A laboratory vacuum filter stands in a tube frame on castors. This fitting joins one post to two rails. It is used upright over a castor at two feet, and upside down on top of all four posts.

Measured from the post's axis and the plane of the rails' axes:
- **Post:** 32 mm tube, its square end 6 mm beyond the rails' plane.
- **Rails:** two 22 mm tubes at 90° to each other and to the post. Their axes meet the post's axis, and their square ends stop 19 mm from it.
- **Castor:** M10 stem, 15 mm long, on the post's axis. Its seat lies 16 mm beyond the rails' plane, on the same side as the post's end.
- **Load:** 80 kg in all on four castors, about 200 N each. A top corner carries about 90 N.
- **Assembly:** with hand tools, on undrilled tubes. The joints can be undone.
- **Care:** wiped with ethanol.
- **Quantity:** 3,000 a year, without large press tools.

Three tubes and a castor meet here at right angles, which makes a compact shape with deep blind sockets. Investment casting in 304 forms it in one piece and withstands the ethanol.

- **Closed end, 10 mm thick:** the post stands on it, so the weight does not hang on screws. It also gives the M10 stem one diameter of thread. The last 5 mm of the stem goes up inside the hollow post. On top of the posts no stem would fill the hole: it would face up and let spills and ethanol run into the post, where no cloth can reach. So the four top corners are left without it. The casting is the same for all six; the program builds the corner over a castor, and with `castor = False` the one on top.
- **Sockets:** they are cored 0.4 mm larger than the tubes, so they need no boring. The rails enter 25 mm and the post 30 mm.
- **M5 set screws:** they take up the play and need no holes in the tubes. Two bear on the post from the outer side of the corner, where a key can reach them, and one bears on each rail.
- **Walls:** 2.8 mm round the rails, and the same between rail and post sockets. That is too thin for a thread, so a round pad brings it to 4.8 mm under each rail screw. Away from the rail sockets the hub is 4.8 mm thick.

The part in build123d (millimetres):

```python
"""End corner."""

from build123d import *

POST_D, RAIL_D = 32, 22
SOCKET_PLAY = 0.4
HUB_D, HUB_H, BRANCH_D, BRANCH_L, END_DROP = 42, 40, 28, 44, 16
END_T = 10
SOCKET_FLOOR = 19
STUD_D = 10
SET_D = 5
SET_L = 5
UP = (0, 0, 1)
DOWN = (0, 0, -1)
RIGHT = (1, 0, 0)
BACK = (0, 1, 0)
BASE = (Align.CENTER, Align.CENTER, Align.MIN)


def seat(centre, way, d=RAIL_D):
    """Where a set screw bears on a tube; z points out along the screw."""
    return Plane(centre, z_dir=way).location * Pos(Z=d / 2)


BRANCH_SEATS = [Rot(Z=a) * seat((BRANCH_L - 8, 0, 0), UP) for a in (0, 90)]
END_SCREW_Z = (-1, 15)
END_SEATS = [seat((0, 0, z), (-1, -1, 0), POST_D) for z in END_SCREW_Z] + BRANCH_SEATS


def tap_seats(seats):
    with Locations(*[s * Pos(Z=-2) for s in seats]):
        Cylinder(SET_D / 2, 2 * SET_L, align=BASE, mode=Mode.SUBTRACT)


drilled = True
branches = (RIGHT, BACK)
closed = True
castor = True  # False for the four on top of the posts, where an open hole would let spills in
seats = END_SEATS
drilled = drilled

bottom = -END_DROP if closed else -HUB_H / 2
planes = [Plane((0, 0, 0), x_dir=DOWN, z_dir=way) for way in branches]
with BuildPart() as part:
    with Locations((0, 0, bottom)):
        Cylinder(HUB_D / 2, HUB_H, align=BASE, rotation=(0, 0, 150))
    with BuildSketch(*planes):
        Circle(BRANCH_D / 2)
    extrude(amount=BRANCH_L)
    fillet(part.edges().filter_by(GeomType.BSPLINE), 1)
    fillet([e for f in part.faces().filter_by(GeomType.PLANE) for e in f.edges()], 0.8)
    with Locations(*BRANCH_SEATS[:len(branches)]):  # a pad gives each rail screw a diameter of thread
        Cylinder(SET_D, SET_L, align=BASE)
    with Locations((0, 0, bottom + END_T * closed)):
        Cylinder((POST_D + SOCKET_PLAY) / 2, HUB_H, align=BASE, mode=Mode.SUBTRACT)
    with BuildSketch(*[p.offset(SOCKET_FLOOR) for p in planes]):
        Circle((RAIL_D + SOCKET_PLAY) / 2)
    extrude(amount=BRANCH_L, mode=Mode.SUBTRACT)
    if drilled:
        if castor:
            Hole(STUD_D / 2)  # M10 in a closed end, for a castor's stem
        tap_seats(seats)

result = part.part
```
